Design the body of a flue-gas sorbent tube, used upright with gas drawn down through a resin bed. A porous disc of sintered borosilicate 3.3, 33 x 4 mm, carries the bed; its lower face lies 30 mm from the outlet rim and nothing may leak round its edge. Both ends take a GL45 cap (45 x 4 mm round thread) that grips down to 13.5 mm behind the rim, reaches back 20.25 mm, stands 5.75 mm beyond it, and presses a flat liner on a 2 mm wide ring of 37.75 mm mean diameter. Above the disc there must be 125 ml, and the capped length may not pass 225 mm. Clamps take 35 to 45 mm. It sees 1 bar of suction, a 50 N side push at one rim with the other end held, reverse flushing, solvents, 180 °C, and light that the sample must not receive. We need 3,000 a year, made without glass moulds.

The disc is fused in, so the body must expand as it does: borosilicate 3.3, stained amber against light. Stock 40 x 3 mm tube is worked on a glass lathe and annealed with the disc in place.

At 190 mm long, the 34 mm bore leaves about 140 ml above the disc, and the capped length is 201.5 mm. The bore runs through both necks, so the disc passes the mouth with 0.5 mm a side.

The seat is straight over the disc's full 4 mm edge. Beside it the bore narrows to 30.7 mm, a shoulder that would catch the disc if its edge gave way in reverse flushing. This waist is the weakest section: 50 N at 151 mm gives 3.2 MPa before the effect of its curve.

Each thread runs from 3.5 to 14.5 mm behind its rim. The rim's edges are rounded by 0.8 mm, leaving a 2.15 mm flat under the 2 mm ring. The bead starts about 2 mm beyond the cap's mouth.

The model, in OpenSCAD:

```openscad
// Barrel. Outlet neck, bead, the seat that is fused onto the frit's whole edge, waist, room for the resin bed, inlet neck.

$fn = 144;

THREAD_D = 45;
THREAD_FROM = 3.5;
THREAD_TO = 14.5;
RIM_D = 41.5;
RIM_ROUND = 0.8;
LEAD_IN = 1.5;  // cones before and behind the thread
RUN_OUT = 5;
GLASS_LENGTH = 190;
TUBE_D = 40;
BORE_D = 34;  // the bore runs on through both necks, as in GL45 screw-thread tube; they seal on the rim
BEAD_D = 43;
BEAD_AT = 26;
BEAD_WIDTH = 6;
GROOVE_D = 38.5;
BULB_AT = 34;
WAIST_D = 36;
WAIST_AT = 38.5;
SHOULDER_AT = 45;
FRIT_D = 33;  // it passes the outlet's mouth
FRIT_AT = 30;
FRIT_T = 4;
SEAT_MARGIN = 0.8;  // the seat runs past both faces of the frit
TUBE_WALL = (TUBE_D - BORE_D) / 2;

// Rows of [r, z, corner radius]
FINISH = [  // the same on both necks
    [RIM_D / 2, 0, RIM_ROUND],
    [RIM_D / 2, THREAD_FROM - LEAD_IN, 1],
    [THREAD_D / 2, THREAD_FROM, 1],
    [THREAD_D / 2, THREAD_TO, 1],
    [TUBE_D / 2, THREAD_TO + RUN_OUT, 5],
];
BARREL_OUTSIDE = concat(
    FINISH,
    [
        [TUBE_D / 2, BEAD_AT - BEAD_WIDTH / 2, 3],
        [BEAD_D / 2, BEAD_AT, 2.5],
        [GROOVE_D / 2, BEAD_AT + BEAD_WIDTH / 2, 3],
        [TUBE_D / 2, BULB_AT, 6],
        [WAIST_D / 2, WAIST_AT, 4],
        [TUBE_D / 2, SHOULDER_AT, 20],
    ],
    [for (row = reversed(FINISH)) [row[0], GLASS_LENGTH - row[1], row[2]]]
);
BARREL_BORE = [
    [BORE_D / 2, 0, RIM_ROUND],
    [BORE_D / 2, BEAD_AT, 10],
    [FRIT_D / 2, FRIT_AT - SEAT_MARGIN, 10],
    [FRIT_D / 2, FRIT_AT + FRIT_T + SEAT_MARGIN, 3],
    [WAIST_D / 2 - TUBE_WALL, WAIST_AT, 6],
    [BORE_D / 2, SHOULDER_AT, 17],
    [BORE_D / 2, GLASS_LENGTH, RIM_ROUND],
];

function reversed(rows) = [for (i = [len(rows) - 1 : -1 : 0]) rows[i]];
function point(row) = [row[0], row[1]];
function unit(v) = v / norm(v);

// The arc that rounds corner p between its neighbours
function rounded(before, p, after, radius) =
    let (
        a = unit(before - p),
        b = unit(after - p),
        half_angle = acos(a * b) / 2,
        inward = unit(a + b),
        centre = p + inward * radius / sin(half_angle),
        middle = atan2(-inward[1], -inward[0]),
        swing = -sign(cross(a, b)) * (90 - half_angle),
        steps = max(4, ceil($fn * (180 - 2 * half_angle) / 360))
    )
    [for (i = [0 : steps])
        let (angle = middle + swing * (2 * i / steps - 1))
        centre + radius * [cos(angle), sin(angle)]];

// A closed half section, with its corners rounded.
module section(rows) {
    n = len(rows);
    polygon([
        for (i = [0 : n - 1])
            each rounded(
                point(rows[(i + n - 1) % n]),
                point(rows[i]),
                point(rows[(i + 1) % n]),
                rows[i][2]
            )
    ]);
}

module barrel() {
    rotate_extrude()
        section(concat(BARREL_OUTSIDE, reversed(BARREL_BORE)));
}

barrel();
```
